Three of these span the top of a cargo bike's rear carrier and support the passengers' seat board, so we need 9,000 a year. Take the middle of the bike as datum.

The carrier's two side tubes are 18 mm in diameter, aluminium, and run fore and aft with their axes 75 mm to each side. The piece lies on top of them and is joined for good before the carrier is heat-treated. The seat board rests on all three; at the front and rear ones it is held from below by 4.2 mm tapping screws, 48 mm to each side. At the middle and rear ones an M5 screw comes up from beneath on the centre line, to hold the mudguard or its bracket. All three positions use the same piece.

At worst 640 N sits over one of them, spread across its length by the board. Rain gets under the seat.

At worst one piece carries 640 N over a 150 mm span, which bends its middle with 640 × 150 / 8 = 12,000 Nmm. A flat bar is enough. I take 6061 plate, 24 mm wide and 5 mm thick, laser cut, tumbled, welded on and aged with the carrier. The M5 thread sits right at the middle and leaves 19 mm of width, so the stress there is about 152 MPa against 240. At 4 mm it would be 237 MPa, which is no margin; 5 mm also gives the M5 screw one diameter of thread.

The plate is 154 mm long. It ends 2 mm past each tube's axis, so the tube's outer shoulder stays free for a fillet weld. Two 4.5 mm holes, 48 mm each side, pass the tapping screws. Corners have a 3 mm radius. Every plate has all three holes, so one part fits all positions.

CAD program (CadQuery, mm):

```python
"""Cross plate."""

import cadquery as cq

PLATE_T = 5
HOOP_Y = 75
CUSHION_SCREW_Y = 48

result = (
    cq.Workplane("XY")
    .rect(24, 2 * (HOOP_Y + 2))
    .extrude(PLATE_T)
    .edges("|Z")
    .fillet(3)
    .cut(
        cq.Workplane("XY")
        .pushPoints([(0, -CUSHION_SCREW_Y), (0, CUSHION_SCREW_Y)])
        .circle(4.5 / 2)
        .extrude(PLATE_T)
    )
    .cut(cq.Workplane("XY").circle(5 / 2).extrude(PLATE_T))
)
```
